Design the sliding platform of a 1U keyboard shelf: it holds a keyboard up to 360 x 180 mm, gets pulled out by hand, and has wrists resting on its front. Take the shelf's centre line, its panel's front plane and its bottom edge as datum, with the shelf shut. The platform hangs between two ball slides whose flat inner sides stand 204 mm from the centre, flat from 14.7 to 31.3 mm up. They have M4 threads 70 and 230 mm back, 23 mm up; the screws have heads 9.4 mm across and go in from the middle. It travels 260 mm forward. Nothing may stand in front of the panel, above 43.66 mm or beyond a wall 356.6 mm back. It carries 15 kg spread out, or 5 kg on the front edge, and should let cabinet air through. We make 20,000 a year, for dry rooms.

One sheet can do all of this, so I pierce and blank it in a single stroke from 1.2 mm DC01, fold it and powder coat it.

The side folds run from 31 mm down to 13 mm and lie against the slides, with 5 mm holes for the screws. The deck's top is at 31 mm. The screw heads reach 27.7 mm, and the fold's inside radius begins at 28.6 mm, so the deck could hardly go lower.

The front is folded into a handle 16 mm behind the panel: a 9 mm lip for the fingers, a face, a slope, and a wrist band 11 mm above the deck. These folds stiffen the edge that takes the 5 kg. Each side fold runs on as a tongue that partly closes the handle's end. The lip's corners have a 3 mm radius because fingers meet them.

Slits of 2 mm relieve the ends of the folds. Fifteen slots of 52 x 5 mm pass air, and there are four 12 mm round holes.

The part in CadQuery (millimetres):

```python
"""Tray."""

import math

import cadquery as cq

PANEL_H = 43.66
DEPTH = 360
SHEET_T = 1.2  # tray and rear wall, 1.3 with the coat
SCREW_HOLE = 5
BRACKET_T = 2.5
WEB_OUT = 219.5
WEB_IN = WEB_OUT - BRACKET_T
CORNER_R = 3
SLIDE_H = 41
SLIDE_W = 13
SLIDE_Z = BRACKET_T + SLIDE_H / 2
TRAY_SCREW_Y = (70, 230)  # both stand in front of the rack when the tray is out
TRAY_X = WEB_IN - SLIDE_W
DECK_Z, DECK_REAR = 31, 321
SIDE_Z, REAR_Z, RELIEF = 13, 21, 2  # lower edges of the side and rear folds, and the slits at their ends
FACE_Y, BAND_Y, BAND_Z, SLOPE, LIP_Z, LIP_W = 16, 37, 42, 5.5, 11, 9  # handle
VENT, VENT_ANGLE, VENT_PITCH, VENT_COUNT, VENT_Y = (52, 5), -45, (70, 73), (5, 3), 178
HOLE_D, HOLE_X, HOLE_Y = 12, 192.5, (54, 305)
SIDE_FRONT, SIDE_REAR = BAND_Y + SHEET_T + 2 * RELIEF, DECK_REAR - 2 * SHEET_T - RELIEF
TONGUE_Y, TONGUE_Z = 26, 27  # front and top of the tongue in which each side fold runs on, and partly closes the handle's end

mid = SHEET_T / 2
TRAY_ALONG = [(FACE_Y + LIP_W, LIP_Z + mid), (FACE_Y + mid, LIP_Z + mid), (FACE_Y + mid, BAND_Z - mid - SLOPE),
              (FACE_Y + mid + SLOPE, BAND_Z - mid), (BAND_Y - mid, BAND_Z - mid), (BAND_Y - mid, DECK_Z - mid),
              (DECK_REAR - mid, DECK_Z - mid), (DECK_REAR - mid, REAR_Z)]
TRAY_ACROSS = [(mid - TRAY_X, SIDE_Z), (mid - TRAY_X, DECK_Z - mid), (TRAY_X - mid, DECK_Z - mid),
               (TRAY_X - mid, SIDE_Z)]


def strip(section, workplane, length, t=SHEET_T, r=SHEET_T):
    """A bent section, drawn out from its plane. All bends have the same inside radius."""
    corners = [cq.Vector(x, y) for x, y in section]
    bent = workplane
    for way in (corners, corners[::-1]):  # up one side of the sheet and back down the other
        runs = [(b - a).normalized() for a, b in zip(way, way[1:])]
        sides = [cq.Vector(-d.y, d.x) * (t / 2) for d in runs]
        start, end = way[0] + sides[0], way[-1] + sides[-1]
        bent = bent.moveTo(start.x, start.y) if way is corners else bent.lineTo(start.x, start.y)
        for i, corner in enumerate(way[1:-1]):
            setback = (r + t / 2) * math.tan(runs[i].getAngle(runs[i + 1]) / 2)
            a = corner - runs[i] * setback + sides[i]
            b = corner + runs[i + 1] * setback + sides[i + 1]
            bent = bent.lineTo(a.x, a.y).tangentArcPoint((b.x, b.y), relative=False)
        bent = bent.lineTo(end.x, end.y)
    return bent.close().extrude(length)


def rail(section, front, rear):
    """A section in x and z that runs from y = front to y = rear."""
    return strip(section, cq.Workplane("XZ", origin=(0, rear, 0)), rear - front)


tray = strip(TRAY_ALONG, cq.Workplane("YZ", origin=(-TRAY_X, 0, 0)), 2 * TRAY_X)

# side folds and their reliefs
tray = tray.cut(
    cq.Workplane("XY")
    .pushPoints([(side * TRAY_X, SIDE_FRONT - RELIEF) for side in (-1, 1)])
    .box(2 * (2 * SHEET_T + RELIEF), DEPTH, PANEL_H, centered=(True, False, False))
)
tray = tray.union(rail(TRAY_ACROSS, SIDE_FRONT, SIDE_REAR))
for x in (-TRAY_X, TRAY_X - SHEET_T):
    tray = tray.union(
        cq.Workplane("XY", origin=(x, TONGUE_Y, SIDE_Z))
        .box(SHEET_T, SIDE_FRONT - TONGUE_Y, TONGUE_Z - SIDE_Z, centered=False)
    )

tray = tray.edges("|Z").edges("<Z").fillet(CORNER_R)  # the lip's corners, which fingers meet
tray = tray.edges("|X").filter(lambda e: abs(e.Center().z - SIDE_Z) < 0.1).fillet(CORNER_R)

tray = tray.cut(
    cq.Workplane("XY", origin=(0, VENT_Y, 0))
    .rarray(*VENT_PITCH, *VENT_COUNT)
    .slot2D(*VENT, VENT_ANGLE)
    .extrude(PANEL_H)
)
tray = tray.cut(
    cq.Workplane("XY")
    .pushPoints([(side * HOLE_X, y) for side in (-1, 1) for y in HOLE_Y])
    .circle(HOLE_D / 2)
    .extrude(PANEL_H)
)
tray = tray.cut(
    cq.Workplane("YZ")
    .pushPoints([(y, SLIDE_Z) for y in TRAY_SCREW_Y])
    .circle(SCREW_HOLE / 2)
    .extrude(TRAY_X, both=True)
)

result = tray
```
